Background: a suction robot's wiping pad sits on a carrier that floats under the chassis. Air must not leak in between the two, and the area that this seal encloses decides how much suction loads the drive belts.

Requirements, measured from the robot's centre:
- Bridge the gap between two flat faces, 9 mm with the carrier out and 5.5 mm with it in.
- Enclose about 30,000 mm² at the seal's centre line.
- Push the carrier with no more than about 15 N when it is out.
- Hold up to 6 kPa, with the low pressure inside. The carrier has a rib, 5.5 mm high, that can back the seal from inside; its outer face is 173.4 x 163.4 mm with 21.7 mm corners.
- Stay clear of spring pockets, 14.8 mm across, at ±88, ±88, and of screw holes, 7.1 mm across, at ±96.5, ±66.
- Wet, outdoors; 50,000 a year.

A seal that follows 3.5 mm of travel with so little force must be thick and very soft. I use semi-closed EPDM foam that gives 3 kPa at 25 % squeeze, 12 mm thick. It is then squeezed by 25 % in the 9 mm gap and by 54 % at 5.5 mm, so it never loses contact.

The strip is 6 mm wide. Its area is about 3,940 mm², so it pushes with 12 N when the carrier is out. The force rises as the carrier moves in, which has to be measured.

The inner window is 174 x 164 mm, 0.3 mm outside the backing rib, so the foam leans on the rib when the suction pulls it inward. The centre line of 180 x 170 mm encloses the area asked for. Corners of 22 mm inside and 28 mm outside carry the strip past the spring pockets with about 0.8 mm to spare.

It is cut on a steel-rule die, with adhesive on one face to hold it to the chassis.

CAD program (OpenSCAD, mm):

```openscad
// Carrier seal.

$fn = 192;

seal_window = [174, 164];  // very soft EPDM foam, 3 kPa, behind the middle of the pad, so that the suction loads the tracks
seal_window_r = 22;
seal_w = 6;
seal_t = 12;
eps = 0.01;

module rounded(size, radius, grow = 0) {
    offset(r = radius + grow)
        square([size.x - 2 * radius, size.y - 2 * radius], center = true);
}

module carrier_seal() {  // drawn at its free thickness, with the carrier's side at z = 0; carrier and chassis squeeze it to 9 or less
    difference() {
        linear_extrude(seal_t)
            rounded(seal_window, seal_window_r, grow = seal_w);
        translate([0, 0, -eps])
            linear_extrude(seal_t + 2 * eps)
                rounded(seal_window, seal_window_r);
    }
}

carrier_seal();
```
